Each of the four pockets in a photometer's cuvette rack needs a spring that pushes the glass against the pocket's front wall, so that every reading is taken in the same place. That makes 12,000 a year.

Measure from the centre of the pocket's floor, y to the rear and z up. The cuvette is 12.5 mm square and 45 mm tall; its rear face stands at about y 6.2. The pocket is 12.65 mm square at its floor and 28 mm deep, and its walls lean out by 0.5°. Behind the cuvette a slot 10 mm wide runs from y 5 to y 11 over the full height. Below the floor, a recess 6.3 mm wide runs from y -3.5 into that slot. Its ceiling is at z -1.6, the rack's underside at z -3, and a 2 mm plastic stud points down at y 2.5.

Light crosses the pocket from side to side, within 4 mm of its centre, and must stay free. Users lower and lift the glass with two fingers, at under 5 N. Expect drips of water and ethanol.

A leaf fits the narrow slot and can be held under the floor, away from the light. I blank it from 0.3 mm stainless 301 spring strip, 6 mm wide, and form it in the same tool; 12,000 a year justify that.

The flat root has a 2.1 mm hole for the stud, whose end is staked over it. The blade turns up behind the pocket and leans forward to touch the glass about 21 mm above the floor. There it stands 2 mm behind the light's edge, or 1 mm when the pocket is empty. Above the contact it bends back again, so the glass slides down a ramp and can't land on the tip.

The blade is soft. The root flexes too, over the 6 mm between the staked head and the bend, so 3EI/(L²(L + 3 x 6)) with L = 22.7 mm gives about 0.4 N per millimetre. The glass pushes it back about 1.1 mm, with 0.4 N. Even at 2 mm, or 0.8 N, it reaches 6 x 0.8 x 22.7 / (6 x 0.3²) = 200 MPa, well within hard-rolled 301. The bends have a 2 mm inside radius.

It takes that much to hold the glass against the front wall. The wall's lean takes 21 x tan 0.5° = 0.18 mm of it, and 1° of error in the lower bend shifts the contact by 0.4 mm. A push of 0.2 mm would be lost to these two; 1.1 mm leaves over 0.5 mm, or 0.2 N. So the third point of `LEAF_PATH` is at y 5.05.

The model, in FreeCAD:

```python
"""Cuvette spring.

x and y start at the pocket's centre; z starts at the root's underside, 1.9 mm below the pocket's floor.
"""

import math

import FreeCAD as App
import Part
from FreeCAD import Vector

FOIL = 0.3
CUVETTE = 12.5
LEAF_W = 6
LEAF_BACK = 10.2
LEAF_TOE = -3
STAKE_Y = 2.5
STAKE_D = 2
LEAF_R = 2
LEAF_PATH = [(LEAF_TOE, FOIL / 2), (LEAF_BACK, FOIL / 2), (CUVETTE / 2 - 1.2, 23), (9, 29.5)]

X = Vector(1, 0, 0)
path = [Vector(-LEAF_W / 2, y, z) for y, z in LEAF_PATH]
bend_r = LEAF_R + FOIL / 2

# points along the middle of the foil, each with its normal
stations = [(path[0], X.cross((path[1] - path[0]).normalize()))]
for a, b, c in zip(path, path[1:], path[2:]):
    u = (b - a).normalize()
    v = (c - b).normalize()
    half = u.getAngle(v) / 2
    setback = bend_r * math.tan(half)
    inward = (v - u).normalize()
    stations += [
        (b - u * setback, X.cross(u)),
        (b + inward * (bend_r / math.cos(half) - bend_r), X.cross((u + v).normalize())),
        (b + v * setback, X.cross(v)),
    ]
stations.append((path[-1], X.cross((path[-1] - path[-2]).normalize())))


def foil_side(offset):
    """Points and edges of one side of the foil."""
    p = [point + normal * offset for point, normal in stations]
    edges = [
        Part.LineSegment(p[0], p[1]).toShape(),
        Part.Arc(p[1], p[2], p[3]).toShape(),
        Part.LineSegment(p[3], p[4]).toShape(),
        Part.Arc(p[4], p[5], p[6]).toShape(),
        Part.LineSegment(p[6], p[7]).toShape(),
    ]
    return p, edges


p1, side1 = foil_side(FOIL / 2)
p2, side2 = foil_side(-FOIL / 2)
ends = [
    Part.LineSegment(p1[0], p2[0]).toShape(),
    Part.LineSegment(p1[-1], p2[-1]).toShape(),
]
profile = Part.Wire(Part.sortEdges(side1 + side2 + ends)[0])
leaf = Part.Face(profile).extrude(Vector(LEAF_W, 0, 0))

hole = Part.makeCylinder(STAKE_D / 2 + 0.05, FOIL + 2, Vector(0, STAKE_Y, -1))

result = leaf.cut(hole)
Part.show(result)
```
